This removable panel covers the top wiring space of a closed wall cabinet, where the neutral terminals lie, and lets out air warmed by about 720 W of losses so that it can cool on the door and walls. Measured from the cabinet's centreline, its mid-height and the front of two support rails, it is held by four M6 screws at x = ±525.5 mm, y = 845 and 1,040 mm; two side trims end at y = 798 mm with their faces 45.1 mm behind the rails, and in the 752 mm between them an inner cover reaches up to y = 860 mm, 94 mm behind. The cabinet's front opening is 1,070 mm wide and ends at y = 1,068 mm, but behind the rim the space goes on to 1,090 mm and, at each side, to a wall at x = ±557 mm, and fittings on the shut door come within 11.6 mm of the rails; no finger may get through from the front, and 2,000 are made each year.

The rails stand higher than the side trims, so the sheet steps back 45 mm at its lower edge and ends in a lip that rests on them. The lip overlaps the side trims by 10 mm and the inner cover by 76 mm. Alone it would leave 49 mm open behind it, and a whole hand could reach up through that to the neutral. So the lip's edge has a third fold, 750 mm wide between the side trims and 47 mm deep, which ends 2 mm in front of the inner cover.

The step has no notches at its ends: nothing needs them, and one 60 mm wide would open a window 26 mm high to fingers. Beside each end of the step, 24 mm is open to the cabinet's wall, and a finger could pass there too. A wider trim wouldn't go through the cabinet's opening, so the cabinet's designer is asked for a plate of 22 × 45 mm on each wall, in line with the step, which leaves 2 mm.

The upper edge goes 20 mm behind the cabinet's rim. You put the trim in low and slide it up, and at 1,066 mm wide it passes the opening with 2 mm each side.

Air leaves through 84 slots, 101.6 × 6.35 mm, in seven columns of twelve. Together they open 84 × 636 mm², about 0.053 m². They lie over the neutral, and 6.35 mm is too narrow for a finger.

It is 1.9 mm DC01 sheet. A turret press makes each slot in one stroke of an obround punch, then the sheet is folded three times and powder coated.

The model, in CadQuery:

```python
"""Top trim. It stands proud, and its lip laps over the side trims. z = 0 is its front face, 1.9 in front of the rails."""

import cadquery as cq

SHEET = 1.9  # 14 gauge; an inner bend radius is one thickness, unless it is named
TRIM_Z, TOP_TRIM_Z = 259, 306
TRIM_X = 533
TRIM_END_Y = 1088
TRIM_SCREW_X = 525.5
TOP_SCREW_YS = (845, 1040)
TOP_FOLD_Y, TOP_LIP_Y = 815, 788
APRON_X, APRON_Y, APRON_Z = 375, 784, -94  # half width, lower face, and end: 2 in front of the inner cover
VENT_L, VENT_W, VENT_PITCH, VENT_COUNT, VENT_Y = 101.6, 6.35, (120.65, 12.7), (7, 12), 928
CLEAR = {2.9: 3.2, 3.5: 4, 4.2: 4.5, 5: 5.5, 6: 7, 8: 9, 12: 14}  # the hole for a screw that passes through folded sheet or a bar


def both(half):
    return -half, half


def corners(*points):
    """Selects the edges nearest to the (y, z) points."""
    first, second = [cq.selectors.NearestToPointSelector((0, y, z)) for y, z in points]
    return first + second


lip = TRIM_Z - TOP_TRIM_Z  # the underside of the lip
front, back = TOP_FOLD_Y, TOP_FOLD_Y + SHEET

part = (
    cq.Workplane("YZ")
    .polyline([
        (TRIM_END_Y, 0),
        (front, 0),
        (front, lip + SHEET),
        (TOP_LIP_Y, lip + SHEET),
        (TOP_LIP_Y, lip),
        (back, lip),
        (back, -SHEET),
        (TRIM_END_Y, -SHEET),
    ])
    .close()
    .extrude(TRIM_X, both=True)
)

# The bends: outer radii, then inner radii
part = part.edges("|X").edges(corners((front, 0), (back, lip))).fillet(2 * SHEET)
part = part.edges("|X").edges(corners((back, -SHEET), (front, lip + SHEET))).fillet(SHEET)

# The apron keeps hands out behind the lip. Its bend lies beyond the lip's edge, and needs no slits
apron = (
    cq.Workplane("YZ")
    .polyline([
        (TOP_LIP_Y + SHEET, lip + SHEET),
        (APRON_Y, lip + SHEET),
        (APRON_Y, APRON_Z),
        (APRON_Y + SHEET, APRON_Z),
        (APRON_Y + SHEET, lip),
        (TOP_LIP_Y + SHEET, lip),
    ])
    .close()
    .extrude(APRON_X, both=True)
)
for y, z, r in ((APRON_Y, lip + SHEET, 2 * SHEET), (APRON_Y + SHEET, lip, SHEET)):
    apron = apron.edges("|X").edges(cq.selectors.NearestToPointSelector((0, y, z))).fillet(r)
part = part.union(apron)

# Vents
part = (
    part.copyWorkplane(cq.Workplane("XY", origin=(0, VENT_Y, 0)))
    .rarray(*VENT_PITCH, *VENT_COUNT)
    .slot2D(VENT_L, VENT_W)
    .cutBlind(-SHEET)
)

# Screw holes
part = (
    part.copyWorkplane(cq.Workplane("XY"))
    .pushPoints([(x, y) for x in both(TRIM_SCREW_X) for y in TOP_SCREW_YS])
    .circle(CLEAR[6] / 2)
    .cutBlind(-SHEET)
)

result = part
```
